- Purpose: first reduction in the wheel drive of a robot vacuum. It takes power from the motor's pinion and passes it to the next gear.
- Datum: the case's thrust face, z = 0, on this gear's own axis.
- Turns freely on a fixed 2 mm steel pin. An opposite thrust face lies at z 8.8.
- Motor pinion: brass, module 0.5, 12 teeth, profile shift +0.3, z 0 to 5, centre distance 15. Ratio 4:1.
- Next gear: nylon, module 0.6, 48 teeth, shift −0.3, z 4.3 to 8.3, centre distance 18. It must be driven at 4:1 and overhangs this gear from z 4.3 up.
- About 1,300 rpm; peak torque 0.03 N m, either way.
- Closed, greased case; 500 hours.
- 200,000 a year.

At 4:1 on both sides, this gear needs a 48-tooth wheel and a 12-tooth pinion. I mould them as one piece, so no joint has to carry the torque between them. The shifts mirror the partners': −0.3 on the wheel, +0.3 on the pinion, which keeps the centre distances at 15 and 18 mm and strengthens the small pinion's teeth.

The pinion sees the higher force: 0.03/0.0036 = 8.3 N. Over 4 mm of face at module 0.6 that is 8.3/(4 × 0.6 × 0.3) ≈ 12 MPa, modest for acetal. Acetal also runs well on steel and against nylon.

The wheel is 3.5 mm wide and ends 0.5 mm below the overhanging gear. Recesses of 0.7 mm in both faces thin its web and even out the shrinkage. A 4.4 mm boss, 0.2 mm high, keeps thrust friction near the axis. The 2.15 mm bore runs freely on the pin, and 0.25 mm of end play remains.

CAD program (CadQuery, mm):

```python
"""First gear. Here z = 0 is the wheel's lower face, which sits 0.3 above the case's thrust face, the brief's datum."""

import math
import cadquery as cq

PIN_RUN = 2.15
WHEEL_STAGES = [(0.5, 12, 48), (0.6, 12, 48), (0.8, 12, 45)]  # module, pinion, wheel: 60 to 1
SHIFT, BACKLASH = 0.3, 0.06  # of each gear


def polar(r, angle, x=0, y=0):
    return x + r * math.cos(math.radians(angle)), y + r * math.sin(math.radians(angle))


def teeth(module, count, shift, z0, z1):
    """Involute spur teeth, 20 degrees, with one tooth on +x."""
    pitch, angle = module * count / 2, math.radians(20)
    base, tip, root = pitch * math.cos(angle), pitch + module * (1 + shift), pitch - module * (1.25 - shift)
    thick = module * (math.pi / 2 + 2 * shift * math.tan(angle)) - BACKLASH

    def involute(a):
        return math.tan(a) - a

    def half(r):
        return math.degrees(thick / (2 * pitch) + involute(angle) - involute(math.acos(min(base / r, 1))))

    foot = base if base - root > 0.2 * module else root
    middle = foot + 0.4 * (tip - foot)
    step = 360 / count

    outline = cq.Workplane("XY", origin=(0, 0, z0)).moveTo(*polar(root, -half(foot)))
    for k in range(count):
        a = k * step
        if k > 0:
            outline = outline.lineTo(*polar(root, a - half(foot)))
        if foot > root:
            outline = outline.lineTo(*polar(foot, a - half(foot)))
        outline = (
            outline.threePointArc(polar(middle, a - half(middle)), polar(tip, a - half(tip)))
            .lineTo(*polar(tip, a + half(tip)))
            .threePointArc(polar(middle, a + half(middle)), polar(foot, a + half(foot)))
        )
        if foot > root:
            outline = outline.lineTo(*polar(root, a + half(foot)))
    return outline.close().extrude(z1 - z0)


def dish(inner, outer, z0, z1):
    """The ring-shaped recess that leaves a gear its web."""
    return (
        cq.Workplane("XZ")
        .polyline([(inner, z0), (outer, z0), (outer - 0.3, z1), (inner + 0.3, z1)])
        .close()
        .revolve(360, (0, 0, 0), (0, 1, 0))
    )


THRUST_BOSS = 0.2
FIRST_Z = 2.6
THIRD_Z = 11.1


def cluster(wheel_stage, pinion_stage, wide, length, web=0.7):
    """A wheel and the next stage's pinion in one piece; the wheel's face lies on z = 0, with a thrust boss under it."""
    module, _, count = wheel_stage
    hub, rim = pinion_stage[0] * (pinion_stage[1] / 2 + 1.5), module * (count / 2 - 4.2)
    boss = cq.Workplane("XY").circle(4.4 / 2).extrude(-THRUST_BOSS)
    return (
        teeth(module, count, -SHIFT, 0, wide)
        .cut(dish(hub, rim, 0, web))
        .cut(dish(hub, rim, wide, wide - web))
        .union(teeth(*pinion_stage[:2], SHIFT, wide, length))
        .union(boss)
        .faces(">Z")
        .workplane(origin=(0, 0, 0))
        .cskHole(PIN_RUN, PIN_RUN + 2 * 0.2, 90)
    )


result = cluster(WHEEL_STAGES[0], WHEEL_STAGES[1], 3.5, THIRD_Z - FIRST_Z - 0.15)
```
